- Frame and air manifold of a four-jaw gripper; 500 a year. Datum: centre of the underside, z up, r from the axis.
- Four pistons, 90° apart, axes at z 31.5: rings and seals for a 14 mm bore, backs seating at r 7.5, outermost ring bearing out to r 18.5 after the stroke.
- Four fingers 8.85 mm wide on 3 x 20 mm dowels at r 14.5, z 12.5. Each stops flat against the body at r 8.5. Their tails pass at r 21.
- Four springs, 6 mm across, push outward from r 4, z 4.5.
- Hollow shank on top, z 56.5: M10 x 1 spigot 10.5 mm long, 14 mm shoulder, O-ring 10 x 1, tightened to 12 N m.
- M5 side inlet at z 50.5, facing the shank's air groove.
- Two M5 screws crosswise, 20 mm apart, at z 50.5.
- A 4 mm round switch lies parallel to one piston, about 7.8 mm to the side of its axis, at z 42.3.
- Air at 6 bar, about 250 N per pivot, knocks, release agent.

The pistons and fingers lie on four like arms, so the section is a cross, 41 mm over the arms to clear tails at r 21. At 500 a year I mill it from 6061-T6 square bar, and hard anodise it for the sliding seals and fingers.

- Arms 20 mm wide leave 3 mm beside each 14 mm bore and 5.5 mm cheeks to grip the dowels.
- The bores stop at r 7.5, where neighbours are still 0.7 mm apart at their corners. A 6 mm chamber feeds them through 4 mm holes.
- Each floor has a relief 12 mm across, so air reaches behind a seated piston.
- A 2 mm cone opens each mouth to 15 mm and eases the seal in.
- The 9 mm finger slots end at z 23, 1.5 mm below the bore, so the cylinder stays whole.
- Above z 40.5 only a bar 20 mm thick remains. It holds the shank's seat, the side port, the screw holes and a 4.3 mm switch groove with a 3.5 mm mouth.

The part in build123d (millimetres):

```python
"""Body."""

from math import cos, radians, sin, tan
from build123d import *

JAWS = 4
JAW_ANGLES = [360 * k / JAWS for k in range(JAWS)]  # right, back, left, front
BODY_W = 41
BODY_H = 56.5
ARM_W = 20
ARM_H = 40.5  # the front and back arms end under the head
ARM_EDGE_R = 1.5
ARM_ROOT_R = 2
ARM_FOOT_R = 3
EDGE_BREAK = 0.3
DRILL_POINT = 140
PIVOT_R = 14.5
PIVOT_Z = 12.5
PIN_D = 3
PIN_HOLE_D = 2.97  # press fit
PIN_LEAD = 0.5
SLOT_W = 9
SLOT_FLOOR_R = 8.5  # stops the closed finger
SLOT_END_Z = 23  # under the cylinder, which stays unbroken
SLOT_CORNER_R = 3.5
BORE_Z = 31.5
BORE_MOUTH_D = 15
BORE_LEAD = 2  # the cone that eases the seal in
BORE_D = 14
BORE_FLOOR_R = 7.5  # seats the open piston
RELIEF_D, RELIEF_DEPTH = 12, 0.5  # lets the air behind the seated piston
FEED_D = 4  # from the chamber into each bore
CHAMBER_D = 6
CHAMBER_END_Z = 29
PORT_Z = 50.5
PORT_D = 5
PORT_SPOT_D = 10.5
PORT_SPOT_DEPTH = 0.4
MOUNT_D, MOUNT_PITCH = 5.5, 20  # ISO 273 clearance for two M5 screws
GROOVE_D, GROOVE_MOUTH = 4.3, 3.5  # C-slot for 4 mm round cylinder switches
GROOVE_DEPTH = 2.5  # face to its centre
GROOVE_Z = ARM_H + GROOVE_MOUTH / 2
GROOVE_Y = -ARM_W / 2 + GROOVE_DEPTH
SEAT_D, SEAT_PITCH, SEAT_DEPTH = 10, 1, 12  # ISO 261 M10 x 1, for the shank's spigot
SEAT_DRILL_D, SEAT_DRILL_DEPTH = SEAT_D - SEAT_PITCH, SEAT_DEPTH + 1.5 * SEAT_PITCH
SEAT_CHAMFER_D = 10.2
RECESS_D, RECESS_DEPTH = 12.2, 0.8  # centres the shank's O-ring and squeezes it by 20%
SPRING_DROP = 8  # below the pivot
SPRING_SEAT_D = 6.4
SPRING_FLOOR_R = 4  # its seat in the body
HANGING = (Align.CENTER, Align.CENTER, Align.MAX)


def arm_plane(angle, radius, z=0):
    """A plane across one arm of the body, looking outward; its y is up."""
    out = Vector(cos(radians(angle)), sin(radians(angle)), 0)
    return Plane(origin=out * radius + Vector(0, 0, z), x_dir=(-out.Y, out.X, 0), z_dir=out)


def point_length(diameter):
    """How far a drill's point leads its full diameter."""
    return diameter / 2 / tan(radians(DRILL_POINT / 2))


rim = BODY_W / 2
with BuildPart() as body:
    # Cross section with rounded edges; the front and back arms stop short of the head.
    with BuildSketch() as cross:
        RectangleRounded(BODY_W, ARM_W, ARM_EDGE_R)
        RectangleRounded(ARM_W, BODY_W, ARM_EDGE_R)
        fillet(cross.vertices().sort_by_distance((0, 0, 0))[:JAWS], ARM_ROOT_R)
    extrude(amount=ARM_H)
    with BuildSketch(Plane.XY.offset(ARM_H)):
        RectangleRounded(BODY_W, ARM_W, ARM_EDGE_R)
    extrude(amount=BODY_H - ARM_H)
    chamfer(body.edges().group_by(Axis.Z)[-1], EDGE_BREAK)

    # Rounded foot of each arm
    for plane in (Plane.XZ, Plane.YZ):
        with BuildSketch(plane) as side:
            Rectangle(BODY_W, 2 * BODY_H, align=(Align.CENTER, Align.MIN))
            fillet(side.vertices().group_by(Axis.Y)[0], ARM_FOOT_R)
        extrude(amount=BODY_W, both=True, mode=Mode.INTERSECT)

    for angle in JAW_ANGLES:
        # Finger slot and its lead-in
        with BuildSketch(arm_plane(angle, SLOT_FLOOR_R)):
            RectangleRounded(SLOT_W, 2 * SLOT_END_Z, SLOT_CORNER_R)
        extrude(amount=rim, mode=Mode.SUBTRACT)
        with BuildSketch(arm_plane(angle, rim)):
            RectangleRounded(SLOT_W + 2 * EDGE_BREAK, 2 * (SLOT_END_Z + EDGE_BREAK), SLOT_CORNER_R + EDGE_BREAK)
        extrude(amount=-EDGE_BREAK, taper=45, mode=Mode.SUBTRACT)

        # Cylinder with its lead-in, relieved floor and feed hole, and the spring's seat
        with Locations(arm_plane(angle, rim, BORE_Z)):
            Hole(BORE_D / 2, rim - BORE_FLOOR_R)
            Cone(BORE_D / 2, BORE_MOUTH_D / 2, BORE_LEAD, align=HANGING, mode=Mode.SUBTRACT)
        with Locations(arm_plane(angle, BORE_FLOOR_R, BORE_Z)):
            CounterBoreHole(FEED_D / 2, RELIEF_D / 2, RELIEF_DEPTH, BORE_FLOOR_R)
        with Locations(arm_plane(angle, SLOT_FLOOR_R, PIVOT_Z - SPRING_DROP)):
            CounterSinkHole(SPRING_SEAT_D / 2, SPRING_SEAT_D / 2 + EDGE_BREAK, SLOT_FLOOR_R - SPRING_FLOOR_R, 90)

        # The neighbouring arms' pin holes, halfway from this side
        with Locations(arm_plane(angle, ARM_W / 2, PIVOT_Z)):
            with GridLocations(2 * PIVOT_R, 0, 2, 1):
                CounterSinkHole(PIN_HOLE_D / 2, PIN_D / 2 + PIN_LEAD, ARM_W / 2, 90)

    # Head: mounting holes, side inlet and switch groove
    for angle in JAW_ANGLES[1::2]:
        with Locations(arm_plane(angle, ARM_W / 2, PORT_Z)):
            with GridLocations(MOUNT_PITCH, 0, 2, 1):
                CounterSinkHole(MOUNT_D / 2, MOUNT_D / 2 + EDGE_BREAK, ARM_W / 2, 90)
    with Locations(arm_plane(JAW_ANGLES[-1], ARM_W / 2, PORT_Z)):
        CounterBoreHole(PORT_D / 2, PORT_SPOT_D / 2, PORT_SPOT_DEPTH, ARM_W / 2)
    with BuildSketch(Plane.YZ):
        with Locations((GROOVE_Y, GROOVE_Z)):
            Circle(GROOVE_D / 2)
            Rectangle(GROOVE_DEPTH, GROOVE_MOUTH, align=(Align.MAX, Align.CENTER))
    extrude(amount=rim, both=True, mode=Mode.SUBTRACT)

    # Tapped seat of the shank, and the air chamber under it
    with Locations((0, 0, BODY_H)):
        CounterBoreHole(SEAT_D / 2, RECESS_D / 2, RECESS_DEPTH, SEAT_DEPTH)
        Hole(SEAT_DRILL_D / 2, SEAT_DRILL_DEPTH)
        Hole(CHAMBER_D / 2, BODY_H - CHAMBER_END_Z)
    for z, diameter in ((BODY_H - SEAT_DRILL_DEPTH, SEAT_DRILL_D), (CHAMBER_END_Z, CHAMBER_D)):
        with Locations((0, 0, z)):
            Cone(0, diameter / 2, point_length(diameter), align=HANGING, mode=Mode.SUBTRACT)
    with Locations((0, 0, BODY_H - RECESS_DEPTH)):
        Cone(0, SEAT_CHAMFER_D / 2, SEAT_CHAMFER_D / 2, align=HANGING, mode=Mode.SUBTRACT)

result = body.part
```
